- Gives a prosthetic right foot its natural shape in a shoe and holds the load-bearing core.
- Datum: floor under the tip of the toes; x toward the heel, z up.
- Outside: 280 mm long for the shoe size, at most 105 mm wide.
- The core's sole plate runs from x = 18 to 271, about 64 mm wide, centred at y = 1. Its heel end is about 4 mm thick and curves up slightly; the arch stands clear of the ground.
- A second plate, the keel, lies on the sole plate from the toe and is as wide there. It parts from it over the arch, rises to about z = 46 at x = 201 and ends at x = 240.
- An ankle column rises from the keel's rear and must pass out at the top.
- The core goes in toe first and comes out by hand, without fasteners.
- The tread carries 1,200 N steps under ball and heel.
- Rain and sweat; 2,000 a year.

The cover must stretch over the core's heel and then grip it, so I use self-skinning polyurethane foam. It is moulded in one piece round a removable last, which forms the undercut inside.

The wall is nominally 5 mm over the instep. It thickens toward the sole until it stands about 1 mm off the plate, so a laced shoe grips the core through it. The toes are solid beyond the plate's pocket.

A tread at least 6 mm thick follows the plate under ball and heel and leaves the arch free. At the back a 5 mm ledge at z = 12 snaps over the plate's end, with a ramp above it to lead the heel in.

The collar is 70 mm high. Its opening, about 112 mm long, passes the ankle column, and a 9 mm deep lip stiffens the rim.

CAD program (FreeCAD, mm):

```python
"""Shell."""

import math

import FreeCAD as App
import Part
from FreeCAD import Vector

SOLE_LENGTH = 253
PARTING = (158, 22.4)  # behind it the two plates spread
SOLE_UNDER = [(-3, 7.3, -14), (46, 0, 0), (84, 1.7, 6), (125, 8.6, 12), (159, 13.6, 0), (196, 6.2, -14), (232, 0, 0), (256, 1.8, 7)]  # (x, z, slope)
FOREFOOT_PLAN = [(0, 0), (1.6, 8.8), (9.6, 17.8), (28, 27), (56, 31.6), (88, 31.5), (131, 29.1), (158, 27.2)]
HEEL_PLAN = [(190, 25.8), (222, 25.5), (239, 22), (249, 13), (SOLE_LENGTH, 0)]
SHELL_H, BELLY_Z = 70, 13
SHELL_LINES = [
    ((273, 1), (280, 1), (280, 1, 19), (279, 2, 28), (274, 2, 42), (270, 2, 57), 5),  # heel
    ((268, -18), (274, -23), (274, -23, 19), (272, -21, 28), (268, -18, 42), (264, -15, 57), 5.6),
    ((245, -29), (249, -35), (249, -35, 19), (248, -34, 28), (246, -31, 42), (245, -27, 57), 6.3),
    ((203, -29), (203, -37), (203, -37, 19), (205, -37, 28), (207, -36, 42), (211, -35, 57), 7.1),
    ((151, -30), (152, -38), (152, -39, 19), (154, -39, 27), (161, -37, 42), (172, -33, 57), 7.95),  # arch
    ((100, -35), (100, -42), (100, -42, 18), (104, -42, 24), (122, -37, 40), (145, -27, 57), 8.7),
    ((60, -35), (56, -42), (57, -41, 18), (66, -39, 23), (95, -32, 37), (130, -21, 54), 9.2),
    ((35, -26), (24, -35), (26, -34, 19), (44, -32, 24), (80, -26, 35), (121, -17, 52), 9.45),
    ((27, -20), (6, -28), (7, -27, 22), (33, -26, 25), (74, -21, 34), (116, -14, 51), 9.65),
    ((24, -14), (1, -18), (4, -18, 22), (30, -18, 25), (71, -15, 34), (114, -11, 51), 9.8),  # big toe
    ((19, 1), (0, 1), (3, 2, 21), (30, -1, 23), (71, -4, 32), (113, -5, 50), 9.98),
    ((23, 14), (5, 17), (9, 16, 21), (34, 13, 24), (73, 8, 30), (114, 2, 47), 0.17),
    ((32, 26), (15, 31), (19, 31, 20), (41, 28, 23), (78, 22, 29), (118, 10, 45), 0.37),
    ((48, 35), (35, 42), (39, 41, 18), (55, 39, 21), (86, 33, 27), (124, 19, 42), 0.63),  # little toe
    ((68, 40), (61, 48), (63, 47, 17), (74, 45, 20), (99, 39, 25), (132, 26, 41), 0.95),
    ((102, 41), (100, 49), (101, 48, 17), (106, 45, 21), (122, 39, 28), (146, 31, 46), 1.4),
    ((148, 38), (147, 46), (148, 45, 18), (151, 43, 25), (160, 39, 37), (173, 35, 54), 2.1),  # the outer side
    ((198, 34), (197, 42), (198, 42, 19), (200, 42, 27), (205, 41, 41), (211, 41, 56), 2.9),
    ((241, 30), (243, 37), (243, 37, 19), (243, 37, 28), (243, 36, 42), (242, 35, 57), 3.7),
    ((265, 19), (270, 24), (270, 24, 19), (269, 24, 28), (266, 23, 42), (262, 21, 57), 4.4),
]
BIG_TOE = 9  # its line; the other four toes follow
BILGE_OUT, BILGE_Z = 0.7, 4.5  # a line rounds out from the sole: so much of the way to the widest, at this height
LINE_STEPS, SKIN_RINGS = [0, 1.3, 2.4, 3.4, 5.6, 8.9, 12.2, 14.6], 28  # the spacing of a line's points, with the bilge as its second
GROOVE = [(1.5, 0), (5, 0), (4, 2.4), (0, 2.4), (0, 0.3), (0, 0), (0, 0)]  # (in, down) between two toes, at a line's points
GROOVE_SHARE = [0.58, 0.5, 0.5, 0.5]  # where it lies between their crests
NAILS = [(8.5, -20, 12, 12), (5.5, 0.5, 7, 8), (10.5, 14, 7, 7), (19.5, 28.5, 7, 6), (42, 40.5, 6, 5)]  # x, y, length, width
NAIL_FOLD, NAIL_SUNK = 1, (0.5, 0, -0.8)  # the groove round a nail: its width, and its floor back and down from the skin
COLLAR = [(140, -4), (149, 12), (179, 34), (217, 43), (250, 29), (267, 2), (253, -20), (215, -34), (176, -32), (152, -18)]
OPENING = [(148, -2), (158, 10), (182, 26), (216, 34), (246, 23), (260, 2), (248, -15), (215, -26), (178, -25), (158, -13)]
LIP_DEPTH = 9
VENTS, VENT_D, VENT_DEPTH = [(144, -2), (263, -2)], 3.5, 0.5  # where the mould breathes, in the rim
SHELL_WALL, WALL_FLARE = 5, 8  # the hollow widens by so much a side from the tread up to the lip
TREAD, BED_GAP, BED_RAMP = 6, (95, 200), 30  # under ball and heel it rises to the sole plate's curve; the arch spans the gap
CORE_IN_SHELL, POCKET_PLAY = (18, 1, TREAD), 1  # the pocket that takes the sole plate
POCKET_ROOF = [(0, 20), (40, 15), (110, 15)]  # (x, z) over the toe; from its corner a ramp rises that leads the core in
HEEL_CUP_Z, LEDGE_Z, LEDGE, LEDGE_TIP = 19, 12, 5, 3  # the heel plate snaps under a ledge


def sin(angle):
    return math.sin(math.radians(angle))


def cos(angle):
    return math.cos(math.radians(angle))


def tan(angle):
    return math.tan(math.radians(angle))


BEFORE_TOE = SOLE_UNDER[0][0]
PAST_HEEL = SOLE_UNDER[-1][0]
REACH = 50  # half the length of a prism that is trimmed afterwards


def running_total(lengths):
    totals = [0.0]
    for length in lengths:
        totals.append(totals[-1] + length)
    return totals


def ring_spline(points, parameters):
    """A closed spline through the points."""
    curve = Part.BSplineCurve()
    curve.interpolate(Points=list(points), PeriodicFlag=True, Parameters=[float(p) for p in parameters])
    return curve


def clamped_spline(points, parameters, start, end):
    """An open spline with end tangents of exactly the given lengths.

    interpolate() rescales the tangents, so three of its curves are blended.
    """
    parameters = [float(p) for p in parameters]
    curves = []
    for first, last in ((start, end), (start * -1, end), (start, end * -1)):
        curve = Part.BSplineCurve()
        curve.interpolate(Points=points, Parameters=parameters, InitialTangent=first, FinalTangent=last)
        curves.append(curve)
    poles = [curve.getPoles() for curve in curves]
    start_scale = 3 * (poles[0][1] - poles[0][0]).Length / (parameters[1] - parameters[0]) / start.Length
    end_scale = 3 * (poles[0][-1] - poles[0][-2]).Length / (parameters[-1] - parameters[-2]) / end.Length
    v, w = (1 - 1 / start_scale) / 2, (1 - 1 / end_scale) / 2
    for i, (a, b, c) in enumerate(zip(*poles), 1):
        curves[0].setPole(i, a * (1 - v - w) + b * v + c * w)
    return curves[0]


def side_prism(points, reach):
    """A prism along y, from its corners' x and z."""
    corners = [Vector(x, -reach, z) for x, z in points]
    return Part.Face(Part.makePolygon(corners + corners[:1])).extrude(Vector(0, 2 * reach, 0))


def sole_underside():
    line = Part.BSplineCurve()
    line.interpolate(
        Points=[Vector(x, 0, z) for x, z, slope in SOLE_UNDER],
        Tangents=[Vector(cos(slope), 0, sin(slope)) for x, z, slope in SOLE_UNDER],
        TangentFlags=[True] * len(SOLE_UNDER),
    )
    return line.toShape()


def sole_plan(play=0):
    points = [Vector(-play + x * (SOLE_LENGTH + 2 * play) / SOLE_LENGTH, w + play if w else 0, 0) for x, w in FOREFOOT_PLAN + HEEL_PLAN]
    parameters = running_total((q - p).Length for p, q in zip(points, points[1:]))
    half = clamped_spline(points, parameters, Vector(0, 1, 0), Vector(0, -1, 0)).toShape()
    return Part.Wire([half, half.mirror(Vector(0, 0, 0), Vector(0, 1, 0))])


def spacing_of(lines):
    """How far round the foot each line lies."""
    return running_total(sum((q - p).Length for p, q in zip(a, b)) for a, b in zip(lines, lines[1:] + lines[:1]))


def shell_lines():
    collar = ring_spline([Vector(x, y, SHELL_H) for x, y in COLLAR], range(len(COLLAR) + 1))
    return [
        [Vector(*sole, 0), Vector(*widest, BELLY_Z), *(Vector(*p) for p in rise), collar.value(place)]
        for sole, widest, *rise, place in SHELL_LINES
    ]


def sunk(line, lines, k, depth):
    """A line behind toe k, pushed in by a share of the groove's depth."""
    inward = (lines[k + 1][1] - lines[k][1]).cross(Vector(0, 0, 1))
    inward.normalize()
    return [p + (inward * back - Vector(0, 0, down)) * depth for p, (back, down) in zip(line, GROOVE)]


def with_toes(lines):
    """The lines, with a groove and its two flanks between each two toes."""
    spacing = spacing_of(lines)
    rings = [ring_spline(ring, spacing) for ring in zip(*lines)]
    toes = []
    for k, share in enumerate(GROOVE_SHARE, BIG_TOE):
        toes.append(lines[k])
        for along, depth in ((share - 0.22, 0.3), (share, 1), (share + 0.22, 0.3)):
            at = spacing[k] + (spacing[k + 1] - spacing[k]) * along
            toes.append(sunk([ring.value(at) for ring in rings], lines, k, depth))
    return lines[:BIG_TOE] + toes + lines[BIG_TOE + len(GROOVE_SHARE):]


def rings_across(lines):
    """Rings of points that cross the faired lines, from the sole to the collar."""
    curves = []
    for sole, widest, *rise in lines:
        bilge = sole + (widest - sole) * BILGE_OUT + Vector(0, 0, BILGE_Z - BILGE_OUT * BELLY_Z)
        start = (bilge - sole) * (1 / LINE_STEPS[1])
        end = (rise[-1] - rise[-2]) * (1 / (LINE_STEPS[-1] - LINE_STEPS[-2]))
        ends = [Vector(1.1 * start.x, 1.1 * start.y, 0.4 * start.z), Vector(0.7 * end.x, 0.7 * end.y, 1.15 * end.z)]  # flatter at the sole, steeper at the collar
        curves.append(clamped_spline([sole, bilge, widest, *rise], LINE_STEPS, *ends))
    return [[curve.value(LINE_STEPS[-1] * k / SKIN_RINGS) for curve in curves] for k in range(SKIN_RINGS + 1)]


def loft_through(rings, spacing):
    return Part.makeLoft([Part.Wire([ring_spline(ring, spacing).toShape()]) for ring in rings], True, False, False, 8)


def shell_skin():
    lines = with_toes(shell_lines())
    return loft_through(rings_across(lines), spacing_of(lines))


def shell_lining():
    """A second loft, one wall inside the skin and below the grooves."""
    lines = shell_lines()
    spacing, toes = spacing_of(lines), range(BIG_TOE, BIG_TOE + len(GROOVE_SHARE) + 1)
    rings = rings_across([sunk(line, lines, k, 0.7) if k in toes else line for k, line in enumerate(lines)])
    inner = []
    for lower, ring, upper in zip(rings[:1] + rings, rings, rings[1:] + rings[-1:]):
        curve = ring_spline(ring, spacing).toShape()
        row = []
        for a, p, b, at in zip(lower, ring, upper, spacing):
            inward = curve.tangentAt(at).cross(b - a)
            inward.normalize()
            row.append(p + inward * SHELL_WALL)
        inner.append(row)
    bilge = round(SKIN_RINGS * LINE_STEPS[1] / LINE_STEPS[-1])
    floor, top = ([Vector(p.x, p.y, z) for p in ring] for ring, z in ((inner[bilge], SHELL_WALL), (inner[-1], SHELL_H)))
    *rings, spacing = (row[:BIG_TOE] + row[BIG_TOE + 2:] for row in (floor, *inner[bilge + 1:-1], top, spacing))  # rounder under the instep's ridge
    return loft_through(rings, spacing)


def shell_bed():
    """The tread under the sole plate, in the core's x and z."""
    (start, end), high = BED_GAP, PARTING[1]
    run = high / tan(BED_RAMP)
    below = Part.makePolygon([
        Vector(PAST_HEEL, 0, SOLE_UNDER[-1][1]),
        Vector(PAST_HEEL, 0, -TREAD),
        Vector(BEFORE_TOE, 0, -TREAD),
        Vector(BEFORE_TOE, 0, SOLE_UNDER[0][1]),
    ])
    section = Part.Face(Part.Wire([sole_underside(), *below.Edges]))
    bed = section.translated(Vector(0, -REACH, 0)).extrude(Vector(0, 2 * REACH, 0))
    return bed.cut(side_prism([(start - run, high), (start, 0), (end, 0), (end + run, high)], 2 * REACH))


def shell_room():
    """The hollow: the lining behind the solid toes and under the lip, the sole plate's pocket, and the opening."""
    end, lip, ledge = 2 * SOLE_LENGTH, SHELL_H - LIP_DEPTH, CORE_IN_SHELL[0] + SOLE_LENGTH - LEDGE
    toes, roof = POCKET_ROOF[1]
    room = shell_lining().common(side_prism(
        [(toes - roof / tan(BED_RAMP), 0), (end, 0), (end, lip), (toes + (lip - roof) / tan(BED_RAMP), lip)], 2 * REACH))
    room = room.fuse(side_prism(
        [(0, 1), (end, 1), (end, HEEL_CUP_Z), (CORE_IN_SHELL[0] + PARTING[0], HEEL_CUP_Z), *POCKET_ROOF[::-1]], 2 * REACH))
    plans = [
        sole_plan(play).translated(Vector(*CORE_IN_SHELL[:2], z))
        for z, play in ((TREAD - 1, POCKET_PLAY), (lip + 1, POCKET_PLAY + WALL_FLARE))
    ]
    room = room.common(Part.makeLoft(plans, True, False, False, 8))
    room = room.cut(shell_bed().translated(Vector(CORE_IN_SHELL[0], 0, TREAD)))
    # the ledge, with a ramp on top that leads the heel in
    corners = [(0, 0), (3 * LEDGE, 0), (3 * LEDGE, 3 * LEDGE + LEDGE_TIP), (0, LEDGE_TIP)]
    room = room.cut(side_prism([(ledge + x, LEDGE_Z + z) for x, z in corners], REACH))
    opening = Part.BSplineCurve()
    opening.interpolate(Points=[Vector(x, y, SHELL_H + 1) for x, y in OPENING], PeriodicFlag=True)
    return room.fuse(Part.Face(Part.Wire([opening.toShape()])).extrude(Vector(0, 0, -LIP_DEPTH - 2)))


def rounded_block(x, y, length, width, r):
    """An upright block round (x, y), with its four upright edges rounded."""
    block = Part.makeBox(length, width, REACH, Vector(x - length / 2, y - width / 2, BELLY_Z + 1))
    return block.makeFillet(r, [e for e in block.Edges if abs(e.Length - REACH) < 1e-6])


def shell_outside():
    """The skin with its toenails, each set off by a groove that follows the toe."""
    skin = shell_skin()
    floor = skin.translated(Vector(*NAIL_SUNK))
    outside = skin
    for x, y, length, width in NAILS:
        r = 0.4 * min(length, width)
        fold = rounded_block(x, y, length, width, r)
        fold = fold.cut(rounded_block(x, y, length - 2 * NAIL_FOLD, width - 2 * NAIL_FOLD, r - NAIL_FOLD))
        outside = outside.cut(fold.cut(floor))
    return outside


shell = shell_outside().cut(shell_room())
for x, y in VENTS:
    shell = shell.cut(Part.makeCylinder(VENT_D / 2, VENT_DEPTH, Vector(x, y, SHELL_H - VENT_DEPTH)))

result = shell
Part.show(result)
```
